We need a mounting plate for the switchgear in a palletizer's control cabinet. It is wired on the bench and then lifted into the cabinet from below, where the space is 510 mm wide.

From the plate's centre, four M6 posts stand at 195 mm to each side and 415 mm up and down. They hold the plate 14 mm off the cabinet wall, so nobody can reach behind it.

It carries four horizontal DIN rails, each 380 mm long with M4 screws 170 mm either side of the middle. The units on them are up to 120 mm high and weigh 14 kg together. All must be reachable through a door opening 806 mm high, level with the plate's centre, and the wiring needs at least 90 mm between rows. Dry indoor air. 300 plates a year.

With only 14 mm behind the plate, loose nuts are out of the question, so the rail screws need threads in the plate itself. That sets its thickness: 4 mm gives an M4 nearly six turns, where 2 mm would give fewer than three.

The plate is 420 × 860 mm. That leaves 15 mm from the post holes to the edges and 20 mm beyond each rail's end. I have it laser-cut from galvanised DX51D, which needs no paint. The eight M4 holes are tapped in a jig.

The rails lie 225 mm apart. Between two rows of 120 mm units that leaves 105 mm for wires and fingers. From the top of the highest unit to the bottom of the lowest is 3 × 225 + 120 = 795 mm, which just fits the 806 mm opening. The corners are rounded at 6 mm for the people who lift it in.

The part in CadQuery (millimetres):

```python
"""Backplate."""

import cadquery as cq

PLATE_W = 420
PLATE_H = 860
PLATE_T = 4
PLATE_SCREWS = [(u, v) for u in (-195, 195) for v in (-415, 415)]
DIN_PITCH = 225
DIN_SCREW_U = (-170, 170)
DIN_ROWS = [DIN_PITCH * (1.5 - row) for row in range(4)]
DIN_SCREWS = [(u, v) for v in DIN_ROWS for u in DIN_SCREW_U]

result = (
    cq.Workplane("XY")
    .rect(PLATE_W, PLATE_H)
    .extrude(PLATE_T)
    .edges("|Z")
    .fillet(6)
    .faces(">Z")
    .workplane(origin=(0, 0, PLATE_T))
    .pushPoints(PLATE_SCREWS)
    .hole(6.6)  # M6 clearance
    .faces(">Z")
    .workplane(origin=(0, 0, PLATE_T))
    .pushPoints(DIN_SCREWS)
    .hole(4)  # M4 tapped
)
```
